- Shares out a pool cleaner's water at 2.2 bar; 20,000 a year.
- Datum: the vertical feed pipe's axis; z from the pool floor.
- Feed pipe, 19 across, enters from above down to z 98. Its 19 × 2 O-ring lies between z 104 and 107.6, under a 21.8 collar.
- Foot: a 9.4 boss at z 52 with a 4.9 hole.
- Rear: a 13 mm jet ball, centred 37 aft at z 68, on an 8 × 2 O-ring 31.75 aft. A frame wall starts 34 aft; two 3.5 mm screws come through it, 12.5 above and below the ball.
- Left and right at z 66: soft tubes, 8 bore, their ends 11.5 from the axis.
- Right at z 86: an ASA elbow, mouth 15 out, socket 10.1 with two flats, 8.2 deep, turned so that its outlet points forward and rises 26 degrees.

All outlets branch from one upright chamber, 19 mm outside and about 14 inside. I mould it in ASA, to which the elbow can be cemented. The halves form the outside, and slides form the chamber and the bores.

The O-ring's bore is 22.2 mm. That leaves 1.6 mm for a 2 mm cord, a squeeze of 20 %. Pressure on this area pushes the manifold down with 387 mm² × 0.22 = 85 N, so its foot stands on the boss. A 4.4 mm peg only locates it.

A short spout ends flat on the frame's wall and holds the ball's O-ring, so the rear jet needs no tube. Two bosses, above and below it, take the screws. Left round, the lower one would hang down to z 51.85, 0.15 mm below the foot, and land on the frame's boss first. So its underside is a flat that rises from z 52.1 at the chamber's axis to z 52.5 at the wall. That clears the frame's boss by 0.1 mm, keeps the draft that the mould half needs, and leaves 1.6 mm under the screw's hole.

The side outlets are barbs 12 mm long. The elbow's stub is 10 mm across, with two flats turned by 26 degrees. The elbow then fits only at the right slope or half a turn from it, which is plain to see.

The part in build123d (millimetres):

```python
"""Manifold."""

import math
from functools import cache
from build123d import *

FINE_DRAFT = 0.6
PAD_X = -134
PAD_T = 3
MAST_X = -97
MAST_D = 19
MAST_FOOT_Z = 98
MANIFOLD_FOOT_Z, MANIFOLD_TOP_Z, PEG_D = 52, 110, 4.4
GLAND_D = 22.2
GLAND_Z = 104
BARB_D, BARB_RIDGE_D, BARB_BORE, BARB_L, MANIFOLD_BARB_Y = 8.4, 9.4, 6, 12, 11.5  # for hose of 8 bore
VENTURI_Z = 66
VENTURI_BOSS_Y = 32.5
INNER_HOSE_D = 12
HOSE_BORE = 8
HOSE_BEND = 3 * INNER_HOSE_D
ELBOW_Y = MANIFOLD_BARB_Y + BARB_L + HOSE_BEND
ELBOW_L = ELBOW_Y - VENTURI_BOSS_Y
ELBOW_D = 11.5
STUB_D = 10
STUB_L = 8
FEED_Y, FEED_Z, FEED_RISE = -42, 86, 26  # the elbow that feeds the turbine, and the angle at which its barb points up
THRUST_Z = 68
RETAINER_PITCH = 25
BALL_SEAL_X = 5.25
CUT = Mode.SUBTRACT


def slope(degrees):
    return math.tan(math.radians(degrees))


def facing(origin, way):
    """A plane whose normal is the level direction way, and whose y points up."""
    return Plane(origin, x_dir=Vector(0, 0, 1).cross(Vector(way)), z_dir=way)


def outline(corners):
    """A sketch through (x, y) corners; a third number rounds that corner."""
    clockwise = sum(a[0] * b[1] - b[0] * a[1] for a, b in zip(corners, [*corners[1:], corners[0]])) < 0
    with BuildSketch() as sketch:
        Polygon(*[c[:2] for c in (corners[::-1] if clockwise else corners)], align=None)
        for c in corners:
            if len(c) > 2:
                fillet(sketch.vertices().sort_by_distance((*c[:2], 0))[0], c[2])
    return sketch.sketch


def oblong(length, width, radius=0, x=0, y=0):
    return outline([(x + a * length / 2, y + b * width / 2, radius)[: 3 if radius else 2] for a, b in ((-1, -1), (1, -1), (1, 1), (-1, 1))])


def pad(sketch, at, height, draft=0, mode=Mode.ADD):
    """Extrudes a sketch from a plane, narrowing by the draft; a negative height goes the other way."""
    with BuildPart() as feature:
        extrude(sketch, abs(height), dir=(0, 0, 1), taper=draft)
        if height < 0:
            mirror(about=Plane.XY, mode=Mode.REPLACE)
    add(at * feature.part, mode=mode)


def turn(profile, at=Plane.XY, mode=Mode.ADD, arc=360):
    """Revolves a sketch, or (radius, height) corners, about the normal of a plane."""
    with BuildPart() as feature:
        revolve(Plane.XZ * (outline(profile) if isinstance(profile, list) else profile), Axis.Z, arc)
    add(at * feature.part, mode=mode)


def pin(at, d, height, draft=0, mode=Mode.ADD):
    """A round boss or hole, d across at the plane, that narrows by the draft."""
    turn([(0, 0), (d / 2, 0), (d / 2 - abs(height) * slope(draft), height), (0, height)], at, mode)


def barb(at, length=BARB_L):
    turn([(0, 0), (BARB_D / 2, 0), (BARB_D / 2, length - 4), (BARB_RIDGE_D / 2, length - 3.8), (HOSE_BORE / 2 - 0.1, length), (0, length)], at)


RETAINER_SCREWS_Z = [THRUST_Z + end * RETAINER_PITCH / 2 for end in (-1, 1)]


def keyed_bore(d, flats=1):
    with BuildSketch() as sketch:
        Circle(d / 2)
        with PolarLocations(d / 2 + 0.4, flats):
            Rectangle(2, d, mode=CUT)
    return sketch.sketch


def stub(at):
    """An elbow is cemented onto it; its two flats aim the elbow."""
    with BuildPart() as spigot:
        turn([(0, 0), (STUB_D / 2, 0), (STUB_D / 2, STUB_L - 0.5), (STUB_D / 2 - 0.5, STUB_L), (0, STUB_L)])
        pad(keyed_bore(STUB_D, 2), Plane.XY, STUB_L, mode=Mode.INTERSECT)
    add(at * spigot.part)


MANIFOLD_BORE = [(0, MANIFOLD_TOP_Z), (GLAND_D / 2 + 0.7, MANIFOLD_TOP_Z), (GLAND_D / 2 + 0.05, MANIFOLD_TOP_Z - 1.5), (GLAND_D / 2, GLAND_Z), (MAST_D / 2 + 0.2, GLAND_Z), (MAST_D / 2 + 0.1, MAST_FOOT_Z - 1.5),
                 (7.2, MAST_FOOT_Z - 1.5), (6.7, MANIFOLD_FOOT_Z + 2.5, 1.5), (0, MANIFOLD_FOOT_Z + 2.5)]


@cache
def make_manifold():
    """The mast's foot plugs into it through an O-ring; it feeds the turbine, both venturi jets and the thrust jet."""
    r, floor, face = MAST_D / 2, MAST_FOOT_Z - 1.5, MAST_X - PAD_X - PAD_T
    spout = facing((0, 0, THRUST_Z), (-1, 0, 0))
    outlets = [facing((0, 0, VENTURI_Z), (0, side, 0)) for side in (1, -1)]
    feed, feed_l = facing((0, 0, FEED_Z), (0, -1, 0)), -FEED_Y - ELBOW_L
    with BuildPart() as screw_bosses:
        for z in RETAINER_SCREWS_Z:
            pin(facing((0, 0, z), (-1, 0, 0)), 7.3, face, FINE_DRAFT)
        # the lower one has a drafted flat below, so that only the foot lands on the frame's boss
        under = [(1, 0.09), (-face - 1, 0.51), (-face - 1, -1), (1, -1)]  # x, height above the foot
        pad(outline([(x, MANIFOLD_FOOT_Z + z) for x, z in under]), Plane.XZ.offset(-5), 10, mode=CUT)
    with BuildPart() as manifold:
        turn([(0, MANIFOLD_FOOT_Z - 5), (PEG_D / 2 - 0.5, MANIFOLD_FOOT_Z - 5), (PEG_D / 2, MANIFOLD_FOOT_Z - 4), (PEG_D / 2, MANIFOLD_FOOT_Z), (r - 1.5, MANIFOLD_FOOT_Z + 0.3), (r, MANIFOLD_FOOT_Z + 1.8),
              (r, floor - 4), (r + 2.7, floor - 1), (r + 2.7, GLAND_Z - 3.5), (GLAND_D / 2 + 2.4, GLAND_Z - 1.5), (GLAND_D / 2 + 2.4, MANIFOLD_TOP_Z), (0, MANIFOLD_TOP_Z)])
        pin(spout, 16.5, face, FINE_DRAFT)
        add(screw_bosses.part)
        pad(oblong(2.4, RETAINER_PITCH), spout, face, FINE_DRAFT)
        for outlet in outlets:
            pin(outlet, INNER_HOSE_D - 1, MANIFOLD_BARB_Y)
            barb(outlet.offset(MANIFOLD_BARB_Y))
        pin(feed, ELBOW_D, feed_l)
        stub(feed.offset(feed_l) * Rot(Z=FEED_RISE))
        turn(MANIFOLD_BORE, mode=CUT)
        pin(feed.offset(feed_l + STUB_L), BARB_BORE, 3 - feed_l - STUB_L, FINE_DRAFT, CUT)
        for outlet in outlets:
            pin(outlet.offset(MANIFOLD_BARB_Y + BARB_L), BARB_BORE, 3 - MANIFOLD_BARB_Y - BARB_L, FINE_DRAFT, CUT)
        seal_floor = MAST_X - PAD_X - BALL_SEAL_X - 0.85
        turn([(0, face), (6.2, face), (6.1, seal_floor), (4, seal_floor), (3.7, 3), (0, 3)], spout, CUT)
        for z in RETAINER_SCREWS_Z:
            pin(facing((-face, 0, z), (1, 0, 0)), 2.8, face - r - 0.5, FINE_DRAFT, CUT)
    return manifold.part


result = make_manifold()
```
